An open mains supply in a rack server needs a guard that also leads cooling air over it. Datum: the centre of the supply's circuit board and the unit's underside.

The supply is 50.8 wide, 76.2 long and 25 high, and stands on 4.2 mm standoffs with its board's underside 6 mm up. Its four screws, with 5.6 mm heads, are at ±22.2 and ±34.9 mm and are driven from above. The steel floor is 1 mm up and the cover 42.5. The side wall is 38.5 mm to the left, the main board 29.5 mm to the right. In front, the foot of the drive bays' rear bracket lies on the floor and ends 39.7 mm from the datum.

A 40 mm fan begins 49.3 mm back, centred 8.5 mm to the right. Left of it, the mains inlet's live tabs end 46 mm back. An earth stud stands 21.5 mm right and 44 mm back, with a ring terminal on it. Live parts carry 240 V. The guard must be flame-rated; 15,000 a year.

Guard and duct can be one folded sheet: 0.4 mm flame-rated polycarbonate film, cut on a steel-rule die and creased hot. The safety standard accepts 0.4 mm as a single layer of reinforced insulation.

The film wraps floor, left side, top and right side, about 60 mm wide and 36 mm high. It stops 0.8 mm before the fan, so that most of the fan's air passes over the supply. A tongue of the top runs on beside the fan and covers the inlet's tabs.

Holes of 4.8 mm in the floor pass the standoffs. Holes of 7.5 mm in the top let screws and driver through, so the supply is fastened with its guard already round it. The rear of the floor is cut away to clear the earth terminal, which must sit on bare steel.

The part in OpenSCAD (millimetres):

```openscad
/*
Insulator. Film sleeve: it guards the supply and the inlet's tabs, and leads air over them to their fan.

Origin: middle of the unit's width, front face of its rack ears, underside; y runs to the rear.
The brief's datum, the centre of the supply's board, is at (-175.5, 221, 0).
*/

$fn = 96;
eps = 0.01;

DEPTH = 292.1;
T = 1; // chassis sheet
COVER_T = 0.8;
BACK = DEPTH - COVER_T; // outer face of the rear panel
PANEL_Y = BACK - T;
CLINCH_D = 4.2;
FOOT_END = 181.3; // rear edge of the bracket's foot, in front of the film
FILM_T = 0.4;
FAN_X = [-167, 48.5, 90.5];
FAN = 40;
FAN_DEPTH = 20;
SUPPLY_AT = [-175.5, 221];
SUPPLY_HOLES = [44.45, 69.85];
SUPPLY_SCREWS = [for (a = [-1, 1], b = [-1, 1])
    [SUPPLY_AT[0] + a * SUPPLY_HOLES[0] / 2, SUPPLY_AT[1] + b * SUPPLY_HOLES[1] / 2]];
// film round the supply
SLEEVE_X = [-208, -147.8];
SLEEVE_Y = [FOOT_END + 0.5, PANEL_Y - FAN_DEPTH - 0.8];
SLEEVE_TOP = 37;
DRIVER_HOLE = 7.5;
EARTH_AT = [-154, 265];

left = SLEEVE_X[0];
right = SLEEVE_X[1];
front = SLEEVE_Y[0];
rear = SLEEVE_Y[1];
floor_z = T + FILM_T / 2;
top = SLEEVE_TOP - FILM_T / 2;
half = FILM_T / 2;

// A box between two values on each axis, lower value first.
module block(x, y, z) {
    translate([x[0], y[0], z[0]])
        cube([x[1] - x[0], y[1] - y[0], z[1] - z[0]]);
}

module holes(places, z, d, reach) {
    for (p = places)
        translate([p[0], p[1], z])
            cylinder(d = d, h = 2 * reach, center = true);
}

// Rectangle with all corners rounded but the open one, at the lower right.
module bends(x, z, r) {
    hull() {
        for (p = [[x[0] + r, z[0] + r], [x[0] + r, z[1] - r], [x[1] - r, z[1] - r]])
            translate(p) circle(r);
        translate([x[1] - r, z[0]]) square(r);
    }
}

// Section of the sleeve, x across and z up.
module section() {
    difference() {
        bends([left - half, right + half], [floor_z - half, top + half], 1 + FILM_T);
        bends([left + half, right - half], [floor_z + half, top - half], 1);
        translate([right - 1, 0]) square([1 - half, floor_z + 1]); // open seam
    }
}

module film() {
    difference() {
        union() {
            translate([0, rear, 0])
                rotate([90, 0, 0])
                    linear_extrude(rear - front) section();
            // tongue over the fan's side
            block([left + 2, FAN_X[0] - FAN / 2 - 1], [rear - eps, PANEL_Y - 1], [top - half, top + half]);
        }
        // clearance at the earth point
        block([left - 1, right - 0.5], [EARTH_AT[1] - 4.7, rear + 1], [0, 4]);
        holes(SUPPLY_SCREWS, floor_z, CLINCH_D + 0.6, FILM_T);
        holes(SUPPLY_SCREWS, top, DRIVER_HOLE, FILM_T);
    }
}

film();
```
